- Front end of a gearbox: guides a 40 mm shaft that turns and slides 60 mm, and keeps oil in and chips out.
- Datum: outer face of the bearing tube behind it; lengths run outward.
- Tube: 124 mm flange, 90 mm bore free for 8 mm inward; six M6 screws on a 112 mm circle go through to the housing.
- Inside the tube: a 75 mm nut, and a turret end that stands out 1 mm and turns.
- To be housed: bronze bush, 50 mm outside and 41.5 long, with a 58 × 3 mm rim at its inner end; rod seal 40 × 50 × 6; wiper 40 × 50 × 5.
- Load: up to 1.9 kN sideways at the bush, if the arm hangs on the shaft before the machine's steady bearing is set.
- Seals are changed from outside. Coolant mist; 150 a year.

The shaft's stroke drags the rod seal in both directions, so the seal has to be captive. One 50 mm bore takes both bush and seal: the bush goes in from the tube's side, the seal from outside, and a 2 mm lip at 55 mm shuts it in against the bush. The wiper is pressed in from outside, beyond the lip.

Lip and wiper seat are a loose ring from 55 mm outward, 8 mm thick, held by four M4 × 16 screws on a 60 mm circle. The lip leaves 0.5 mm around the shaft, so with a fixed lip only the wiper could be changed from outside, and for a new rod seal the whole nose would have to come off. The barrel is 72 mm to take the screws; 66 mm would leave 1 mm of wall outside their threads.

The ring is a piece of its own, to be made from the same aluminium: 72 mm outside, bored 41 mm for the first 2 mm and 50 mm from there on for the wiper, with four 4.5 mm holes. The screw heads lie on its face. The play in the holes lets the wiper centre the ring on the shaft before the screws are tightened.

This order sets the length: 55 mm, and 63 mm with the ring. Spigot and bore are turned in one chucking, which keeps the bush in line with the tube. The spigot has an O-ring. Inside, an 80 mm bore, 7 mm deep, clears nut and turret and leaves 3 mm between the turret's end and the bush's rim.

The load is small for the section: 1.9 kN at 28 mm bends a 72 mm tube with a 50 mm bore to about 2 MPa. Aluminium 6061-T6 will do and needs no coating. A cone leads from the 12 mm flange to the barrel.

The part in build123d (millimetres):

```python
"""Nose."""

from math import cos, radians, sin
from build123d import *

def polar(r, angle, at=(0, 0)):
    return (at[0] + r * cos(radians(angle)), at[1] + r * sin(radians(angle)))


def circle_of(d, count, start=0, at=(0, 0)):
    return [polar(d / 2, start + 360 / count * i, at) for i in range(count)]


RUN = 0.04
N7 = 0.03
TURRET_BEARING = (55, 90, 23)
ROD_SEAL = (40, 50, 6)
CORD_DEPTH = 1.15
CORD_W = 2.15
LEAD_IN = 0.6  # a side, at 30 degrees, where a seal enters a bore
BARREL_D = 124
TUBE_PCD = 112
TUBE_BORE = 80
M6_HOLE = 6.6
CUP_SEAT = TURRET_BEARING[1] - N7
NOSE_SPIGOT, NOSE_T, NOSE_ROOM, NOSE_D, NOSE_L, NOSE_RING = 8, 12, 7, 72, 55, -5  # from the tube's face
LIP_PCD, M4_DEPTH = 60, 11  # blind threads for the loose ring, whose lip shuts in the rod seal and which carries the wiper
NOSE_OUT = [(CUP_SEAT - 2, -NOSE_SPIGOT), (CUP_SEAT - RUN, 1.5 - NOSE_SPIGOT), (CUP_SEAT - RUN, 0), (BARREL_D, 0), (BARREL_D, NOSE_T - 1),
            (BARREL_D - 2, NOSE_T), (NOSE_D + 22, NOSE_T), (NOSE_D, NOSE_T + 14), (NOSE_D, NOSE_L - 0.5), (NOSE_D - 1, NOSE_L)]
NOSE_IN = [(TUBE_BORE, -NOSE_SPIGOT), (TUBE_BORE, NOSE_ROOM), (ROD_SEAL[1] + 2, NOSE_ROOM), (ROD_SEAL[1], NOSE_ROOM + 1),
           (ROD_SEAL[1], NOSE_L - 1), (ROD_SEAL[1] + 2 * LEAD_IN, NOSE_L)]


def section(outside, inside=()):
    """Half section of a turned piece from (diameter, z) points; solid if it has no inside."""
    inside = inside or [(0, outside[0][1]), (0, outside[-1][1])]
    return Face(Wire.make_polygon([(d / 2, 0, z) for d, z in [*outside, *inside[::-1]]]))


def band(inner, outer, z, width):
    return section([(outer, z), (outer, z + width)], [(inner, z), (inner, z + width)])


def ring_groove(d, z):
    return band(d - 2 * CORD_DEPTH, d + 1, z, CORD_W)


with BuildPart() as nose:
    revolve(section(NOSE_OUT, NOSE_IN))
    revolve(ring_groove(TURRET_BEARING[1], NOSE_RING), mode=Mode.SUBTRACT)
    with Locations(circle_of(TUBE_PCD, 6)):
        Hole(M6_HOLE / 2)
    with Locations([(*p, NOSE_L) for p in circle_of(LIP_PCD, 4)]):  # M4
        Hole(2, M4_DEPTH)

result = nose.part
```
